Design the cover for an opening in a robot joint's housing, through which a fitter reaches the driver board's plugs.

- The housing has an upright flat, 44 mm wide and 99 mm high, 41 mm from the joint's axis. Positions below are from the flat's centre.
- The opening is 16 mm wide and runs from 20.5 to 46.5 mm above the centre.
- Four M2.5 threads, 5.5 mm deep, stand at 12 mm to each side and 35 mm above and below.
- A moving link sweeps past at a radius of 51 mm from the joint's axis. Nothing may reach it, screw heads included.
- It keeps out fingers and loose screws; dust sealing isn't needed.
- No load but handling. Dry room.
- Yearly need: 20.

The sweeping link sets the thickness. At the flat's edges, 22 mm from the middle, a cover of 1.52 mm reaches a radius of √(42.52² + 22²) = 47.9 mm, which leaves 3.1 mm to the link. A domed or deep cover would use that up for nothing.

So it is a flat plate, laser-cut from 5052-H32 sheet, with no bends. It is 44 mm wide, flush with the flat, and 94 mm high, 2.5 mm short of the flat at each end. It laps the opening by 14 mm at each side but by only 0.5 mm at the top. That stops fingers and screws, not dust, as asked.

Four 2.9 mm holes match the threads, and corners of 3 mm radius are kind to hands.

The model, in OpenSCAD:

```openscad
// Service cover.

$fn = 96;

SHEET_T = 1.52;
SERVICE = [44, 94];
CORNER_R = 3;
CLEARANCE = 2.9;  // hole for an M2.5 screw
SERVICE_BOLTS = [for (s = [1, -1], t = [1, -1]) [s * 12, t * (SERVICE[1] / 2 - 12)]];

module rounded_box(size, r) {
    offset(r) square([size[0] - 2 * r, size[1] - 2 * r], center = true);
}

linear_extrude(SHEET_T)
    difference() {
        rounded_box(SERVICE, CORNER_R);
        for (p = SERVICE_BOLTS)
            translate(p) circle(d = CLEARANCE);
    }
```
